Job: carry the pull of a gripper's piston rod to two jaws, and keep the rod from twisting. Measure everything from the middle of the pin's length.

- Rod head: 6 mm thick, 5 mm hole, with an M2.5 set screw coming along the rod's axis at the middle.
- Jaw plates: from 3.1 to 6.95 mm on each side, with 5.03 mm slots in 450 HB steel. Each presses with up to 290 N, in opposite directions sideways.
- Guide grooves: from 7 to 9.4 mm on each side, 3 mm wide, running along the rod, in hard-anodised aluminium. Each takes up to 171 N sideways. At the closed end each floor curves in toward the rod at a 4.5 mm radius, starting 0.6 mm beyond the axis of the closed pin. The pin can run on 0.8 mm past its closed place, against a damper.

The pin slides 24 mm each way in every cycle, greased for life. Yearly need: 800.

The pin slides on hard steel under line contact, so it is 100Cr6, turned, hardened through and ground to 4.98 mm. That leaves 0.05 mm in the jaw slots.

A round end in the soft-cored grooves would bear on a line. I flatten both ends to 2.96 mm over 2 mm of length instead. Each flat then bears on about 6.5 mm², and 171 N gives 26 MPa. The flats start 6.8 mm from the middle, so the jaw slots still see the full round pin over nearly all their width. At 17.6 mm long, the pin is 0.6 mm clear of each groove's straight floor, but only 0.4 mm clear of its curved end when closed. Run on by the full 0.8 mm, it has 0.12 mm left, and still 0.08 mm if it sits off centre by the 0.05 mm that it can shift under its set screw. A 17.8 mm pin would take 1.5 MPa off the guide flats, but run on it would have only 0.03 mm left, less than that shift, so it could touch.

A fifth flat, 2.6 mm wide and 2.1 mm from the axis, takes the set screw. It centres the pin in the rod and turns the guide flats parallel to the stroke, so all five flats are ground in one holder.

CAD program (OpenSCAD, mm):

```openscad
// Drive pin.

$fn = 96;

GUIDE_W = 3;
LOCK_M = 2.5;
WAIST_D = 4.2;
DRIVE_PIN_D = 4.98;
DRIVE_PIN_L = 17.6; // clears the guide grooves' curved ends, even run on against the damper
DRIVE_CHAMFER = 0.7;
FLAT_L = 2;
FLATS = GUIDE_W - 0.04;
LOCK_FLAT_W = LOCK_M + 0.1; // the set screw on this flat centres the drive pin and sets its guide flats along the rod

module chamfered_pin() {
    hull() {
        cylinder(d = DRIVE_PIN_D, h = DRIVE_PIN_L - 2 * DRIVE_CHAMFER, center = true);
        cylinder(d = DRIVE_PIN_D - 2 * DRIVE_CHAMFER, h = DRIVE_PIN_L, center = true);
    }
}

difference() {
    chamfered_pin();

    // set screw flat
    translate([0, (WAIST_D + DRIVE_PIN_D) / 2, 0])
        cube([DRIVE_PIN_D, DRIVE_PIN_D, LOCK_FLAT_W], center = true);

    // guide flats at both ends
    for (x = [-1, 1], z = [-1, 1])
        translate([x * (FLATS + DRIVE_PIN_D) / 2, 0, z * DRIVE_PIN_L / 2])
            cube([DRIVE_PIN_D, DRIVE_PIN_D, 2 * FLAT_L], center = true);
}
```
